Each rotor of our drone has two blades that fold back by hand. This part carries them on the motor's cap.

Datum: rotor axis at the cap's top face, z up. A shaft head, 24 mm across and 4 mm high, stands at the centre. M6 screws enter the cap at (±20, ±11) from above, through a flat clamp plate that closes the top.

The blades pivot at x ±52 on 16 mm sleeves with M8 bolts. The bolts' heads, 14 mm across and 4.4 mm high, are underneath and must not touch the cap. Each blade eye is 48 mm across and 12 mm thick; washers and a spring bring the stack to 15.3 mm. The blade's neck is about 45 mm wide. Blades must stop 88° either side of straight out.

At 2,350 rpm a blade pulls 5 kN; drive torque is 33 N m. Outdoors. 1,600 a year.

The pull repeats on every flight and the part spins, so I want strength at low weight: 7075-T6, milled from flat bar on two sides.

A 9 mm floor, 146 × 42 mm with round ends, reaches out to both pivots. A central block rises 15.3 mm above it, exactly the stack's height, so the clamp plate lies flat and loads the spring correctly. The four screws run through this block. They sit 22.8 mm from the axis, so the torque puts 33 / (4 × 0.0228) = 362 N on each.

A 24.05 mm bore locates the part on the shaft head. Above it the block is hollowed to 32 mm. Even if the floor alone took all 5 kN there, 130 mm² would see 38 MPa. Counterbores 4.6 mm deep sink the bolt heads.

Round each eye the block is relieved to a 28 mm radius, 4 mm clear. The corners left standing meet the blade's neck at 88°, so no separate stops are needed.

The model, in build123d:

```python
"""Blade holder."""

from build123d import *

CLEAR = {3: 3.4, 4: 4.5, 5: 5.5, 6: 6.6, 8: 9}
SINK = {3: 6.5, 5: 9.5, 8: 15}
LEAD_IN = 0.5
SLIP = 0.05
SHAFT_HEAD = (24, 4)
PIVOT_X = 52
HOLDER_W = 42
HOLDER_T = 9
HOLDER_BLOCK = 29.8
HOLDER_SCREWS = [(x, y) for x in (-20, 20) for y in (-11, 11)]
HOLDER_HOLLOW, HOLDER_RELIEF = (32, 5), 28  # diameter and floor; radius round each eye, which leaves the block's corners as the blades' stops
EYE_T = 12
PIVOT_SINK = 4.6
FRICTION_T = 1
DISC_FITTED = 1.3
HOLDER_GAP = EYE_T + 2 * FRICTION_T + DISC_FITTED
HOLDER_BORE, PIVOT_HOLE = SHAFT_HEAD[0] + SLIP, 8.2
Z = Vector(0, 0, 1)


def rod(at, way, d, length, d_end=None):
    plane = Plane(Vector(at), z_dir=Vector(way))
    return Solid.make_cone(d / 2, d_end / 2, length, plane) if d_end else Solid.make_cylinder(d / 2, length, plane)


def slab(x0, x1, y0, y1, z0, z1):
    return Solid.make_box(abs(x1 - x0), abs(y1 - y0), abs(z1 - z0), Plane((min(x0, x1), min(y0, y1), min(z0, z1))))


def bore(at, way, d, depth, lead_in=0):
    """A hole from at along way, in the piece that is being built."""
    add(rod(at, way, d, depth), mode=Mode.SUBTRACT)
    if lead_in:
        add(rod(at, way, d + 2 * lead_in, lead_in, d), mode=Mode.SUBTRACT)


def round_holes(d, places):
    with Locations(*places):
        Circle(d / 2, mode=Mode.SUBTRACT)


def holder_outline():
    SlotCenterToCenter(2 * PIVOT_X, HOLDER_W)
    round_holes(CLEAR[6], HOLDER_SCREWS)
    round_holes(PIVOT_HOLE, [(-PIVOT_X, 0), (PIVOT_X, 0)])


with BuildPart() as holder:
    with BuildSketch():
        holder_outline()
    extrude(amount=HOLDER_T + HOLDER_GAP)
    for s in (-1, 1):
        add(slab(s * HOLDER_BLOCK, s * 2 * PIVOT_X, -HOLDER_W, HOLDER_W, HOLDER_T, HOLDER_W), mode=Mode.SUBTRACT)
        bore((s * PIVOT_X, 0, HOLDER_T), Z, 2 * HOLDER_RELIEF, HOLDER_GAP)
        bore((s * PIVOT_X, 0, 0), Z, SINK[8], PIVOT_SINK)
    bore((0, 0, 0), Z, HOLDER_BORE, HOLDER_T + HOLDER_GAP, LEAD_IN)
    bore((0, 0, HOLDER_HOLLOW[1]), Z, HOLDER_HOLLOW[0], HOLDER_T + HOLDER_GAP)

result = holder.part
```
